Background: this cover fills the space inside the right-hand track of a pool robot, between the wheels. x runs outward from the robot's centre plane, y rearward, z up from the floor.
- Wheels: axles at y ±155, z 86; discs of radius 79.7.
- Track: x 162 to 195, band inside at z 6 and 166. Its teeth, x 166 to 189, end at z 10 and 162; the straight runs need support when pushed in. Set down full of water, the robot puts 80 N on this track.
- Chassis bosses for 4.2 mm screws at (y, z) = (-58, 140), (8, 136) and (56, 72), with seats at x 158.7, 158.8 and 160. The first two seats are on the body's wall, 2.7 thick there, which these screws clamp to the chassis.
- Behind it lies a foam float, x 160.2 to 191.7.
- A trim panel covers the screws. Its hooks, 6 wide, catch 10.9 behind x 194.5 at (-80, 150), (-12, 148), (-30, 128) and (66, 55); barbs up, the third down.
- Sun and pool water; 30,000 a year.

The cover is in full sun, so it is ASA, moulded with a 2.5 mm face at x 194.5. Below z 32 the face leans in, by 1.7 at its lower edge. Its ends are cut to a radius of 80.7 round each axle, 1 mm clear of the discs, and its top and bottom edges stay 2 mm inside the track's band.

Behind the face a rim, 2.4 mm thick at the face, runs all round, in to x 166. Along the straight runs it lies 1.5 to 1.8 mm inside the tips of the track's teeth. A track that is pushed in comes to rest on it, and the same rim encloses the float. This is why the top and bottom edges of the face lie at z 8 and 164: only 1 mm inside the band, they would meet it before its teeth reach the rim, and it would rub on them. At 2 mm the teeth touch first.

The screws' seats lie some 35 mm behind the face. Wells with a 9 mm bore lead down to 2.5 mm floors on the seats, so ordinary 16 mm screws do. Four short sockets take the trim's hooks. They end 11 mm behind the face, where the sloping backs of the barbs catch with about 0.05 mm of play.

The part in FreeCAD (millimetres):

```python
"""Right side cover: the left one, mirrored, so that outward is -x here."""

import FreeCAD as App
import Part
from FreeCAD import Vector
from math import radians, tan

DRAFT = 1
LEAST = 0.55
S42 = (3.4, 4.6, 9)
AXLE_Y, AXLE_Z = 155, 86
BODY_X = 160
SPLIT_Z = 83
COVER_SCREWS = [(-58, 140), (8, 136), (56, 72)]  # y, z
WHEEL_R = 80
GROOVE_R = 75.5
SOCKET_DEPTH = 11
COVER_X = 194.5
COVER_T = 2.5
TRIM_HOOKS = [(-80, 150, 1), (-12, 148, 1), (-30, 128, -1), (66, 55, 1)]  # y, z, side of the barb


def slope(angle):
    return tan(radians(angle))


def rect(x, y0, y1, z0, z1, inset=0):
    """A rectangle across x, drawn inset further in."""
    y0, y1, z0, z1 = y0 + inset, y1 - inset, z0 + inset, z1 - inset
    return Part.makePolygon([Vector(x, y0, z0), Vector(x, y1, z0), Vector(x, y1, z1), Vector(x, y0, z1), Vector(x, y0, z0)])


def prism(sides, x0, x1, draft, inset=0):
    """The rectangle at x0, drawn to x1; it narrows by the draft on its way."""
    return Part.makeLoft([rect(x0, *sides, inset), rect(x1, *sides, inset + abs(x1 - x0) * slope(draft))], True, True)


def rod(at, x0, x1, d, draft=0):
    """A round post from x0 to x1, d across at x1, thicker toward x0 by the draft."""
    base, way, length = Vector(x0, *at), Vector(x1 - x0, 0, 0), abs(x1 - x0)
    if draft:
        return Part.makeCone(d / 2 + length * slope(draft), d / 2, length, base, way)
    return Part.makeCylinder(d / 2, length, base, way)


def side_x(z):
    return BODY_X - (z - SPLIT_Z) * slope(DRAFT)


def seat_x(z):
    """The spot face for a side screw at height z."""
    return round(side_x(z + 9) - 0.1, 1)


def hook_socket(y, z, way, top, depth):
    """Walls round a snap hook, and the hole through them."""
    walls = (y - 5.3, y + 5.3, *sorted((z - 4.2 * way, z + 1.8 * way)))
    hole = (y - 3.6, y + 3.6, *sorted((z - 2.6 * way, z + 0.15 * way)))
    return prism(walls, top - 1, top - depth, DRAFT), prism(hole, top - depth, top, -LEAST)


def cover_layer(x0, x1):
    """A layer that follows the side cover's face, which leans in toward the floor."""
    line = [(-2.2, 0), (0, 32), (0, 170)]
    points = [Vector(COVER_X + x0 + x, -130, z) for x, z in line] + [Vector(COVER_X + x1 + x, -130, z) for x, z in line[::-1]]
    return Part.Face(Part.makePolygon(points + points[:1])).extrude(Vector(0, 260, 0))


def clear_of_wheels(r, x0, x1, draft):
    return [rod((y, AXLE_Z), x0, x1, 2 * r, draft) for y in (-AXLE_Y, AXLE_Y)]


def well_floor(z):
    return seat_x(z) if z > SPLIT_Z else BODY_X


def make_side_cover():
    """The left one, as on the robot."""
    back, reach = COVER_X - COVER_T, WHEEL_R - 2  # the track's teeth meet the rim before its band meets the face
    part = cover_layer(-COVER_T, 0).common(Part.makeBox(300, 230, 2 * reach, Vector(0, -115, AXLE_Z - reach)))
    part = part.cut(clear_of_wheels(WHEEL_R + 0.7, 180, 200, 0))

    # Behind it: a rim that guides the track's teeth, screw wells and hook sockets
    def guide(inset, draft):
        sides = (-106, 106, AXLE_Z - GROOVE_R + 1, AXLE_Z + GROOVE_R - 1)
        return prism(sides, back + 1, 166, draft, inset).cut(clear_of_wheels(WHEEL_R + 2.6 + inset, 166, back + 1, draft))

    part = part.fuse(guide(0, 0.8).cut(guide(2.4, -0.8)).cut(cover_layer(-1, 9)))

    # The rim's foot, on the back of the cover; the bend at z = 32 stays sharp
    def at_foot(p):
        return abs(p.x - back + 2.2 * max(0, 1 - p.z / 32)) < 0.01 and abs(p.y) < 108

    foot = [e for e in part.Edges if all(at_foot(v.Point) for v in e.Vertexes) and abs(e.CenterOfMass.z - 32) > 0.01]
    part = part.makeFillet(1, foot)

    sockets = [hook_socket(y, z, way, COVER_X, SOCKET_DEPTH) for y, z, way in TRIM_HOOKS]
    wells = [rod((y, z), back + 1, well_floor(z), 13.5, LEAST) for y, z in COVER_SCREWS]
    part = part.fuse(wells + [walls for walls, hole in sockets])

    cuts = [hole for walls, hole in sockets]
    for y, z in COVER_SCREWS:
        cuts += [rod((y, z), COVER_X, well_floor(z) + 2.5, 9, LEAST), rod((y, z), 150, 170, S42[1])]
    return part.cut(cuts)


left = make_side_cover()

result = left.mirror(Vector(0, 0, 0), Vector(1, 0, 0))
Part.show(result)
```
